- Closes the open well at the elbow end of a robot's lower arm, where the joint's clamping screws lie.
- Datum: centre of the well, on the ledge round it.
- The well is 88 mm across. The ledge runs out to a recess wall at 114 mm diameter, and the recess is 4 mm deep.
- The ledge has three M4 threads on a 100 mm circle, equally spaced, the first at the top.
- Loads: only knocks and a hand's push, say 200 N in the middle. It moves with the arm.
- Weld spatter lands on it, and fitters take it off to check the screws behind.
- No grease or pressure behind it.
- Quantity: 200 a year, two to a machine.

Nothing here needs more than a flat lid that hot spatter can't burn through. It is a disc of S235, 3.04 mm thick, laser cut with its holes, tumbled to take off the edges and painted to match the arm.

The disc is 112 mm across. That leaves 1 mm all round in the 114 mm recess, so it drops in under paint, and it rests on 12 mm of ledge. It lies about 1 mm below the rim, where nothing can catch its edge.

Three 4.5 mm holes on the 100 mm circle take M4 screws. With 200 N in the middle, the plate sees about 30 MPa, so a thicker one would only add weight at the elbow. It has no seal or groove, as there is nothing to hold back.

CAD program (FreeCAD, mm):

```python
"""Arm cap."""

import math
import FreeCAD as App
import Part
from FreeCAD import Vector

CLEARANCE = {3: 3.4, 4: 4.5, 5: 5.5, 6: 6.6, 8: 9, 10: 11, 12: 13.5, 16: 18}


def polar(radius, angle):
    return radius * math.cos(math.radians(angle)), radius * math.sin(math.radians(angle))


def ring(circle, count, start=0):
    return [polar(circle / 2, start + 360 * k / count) for k in range(count)]


T3 = 3.04
ARM_CAP_D = 112
ARM_CAP_SCREWS = ring(100, 3, 90)

cap = Part.makeCylinder(ARM_CAP_D / 2, T3)
holes = [Part.makeCylinder(CLEARANCE[4] / 2, T3 + 2, Vector(x, y, -1)) for x, y in ARM_CAP_SCREWS]

result = cap.cut(holes)
Part.show(result)
```
